A small drone stands on three straight legs, each plugged into a socket under an arm. Heights are from the ground.

- Socket: 10.2 mm bore, mouth at 143 mm, floor at 205 mm. The leg's top bears on the floor.
- An M3 bolt crosses the socket at 181 mm and keeps the leg in.
- Worst landing: 35 N upward at the foot, with 14 N sideways, along the bolt.
- Every gram counts against flight time.
- A bent leg is replaced in the field, so it should come from common stock.
- 36 a year.

The sideways 14 N decides the section. At the socket's mouth it bends the leg by 14 x 143 = 2,000 N mm. Drawn 6061-T6 tube, 10 mm across with a 1 mm wall, has a section modulus of 58 mm³, so the stress is 35 MPa against a yield of about 240. It weighs 16 g; a solid rod would weigh 43 g and gain nothing useful.

The tube is cut to 205 mm and faced square, so that its end rather than the bolt takes the landing. The 3.4 mm cross hole sits 24 mm from the top, inside the socket, where less than half of the bending is left. Both outer edges have a 0.4 mm chamfer, which eases the leg into its socket.

The model, in FreeCAD:

```python
"""Leg tube."""

import FreeCAD as App
import Part
from FreeCAD import Vector

CLEAR = {2.2: 2.5, 2.5: 2.9, 3: 3.4}
LEAD_IN = 0.4
LEG_D = 10
LEG_WALL = 1
LEG_L = 205
LEG_BOLT_Z = 181

tube = Part.makeCylinder(LEG_D / 2, LEG_L)
tube = tube.cut(Part.makeCylinder(LEG_D / 2 - LEG_WALL, LEG_L))
rims = [e for e in tube.Edges if isinstance(e.Curve, Part.Circle) and e.Curve.Radius > LEG_D / 2 - LEG_WALL / 2]
tube = tube.makeChamfer(LEAD_IN, rims)
bolt_hole = Part.makeCylinder(CLEAR[3] / 2, 2 * LEG_D, Vector(0, -LEG_D, LEG_BOLT_Z), Vector(0, 1, 0))
tube = tube.cut(bolt_hole)

result = tube
Part.show(result)
```
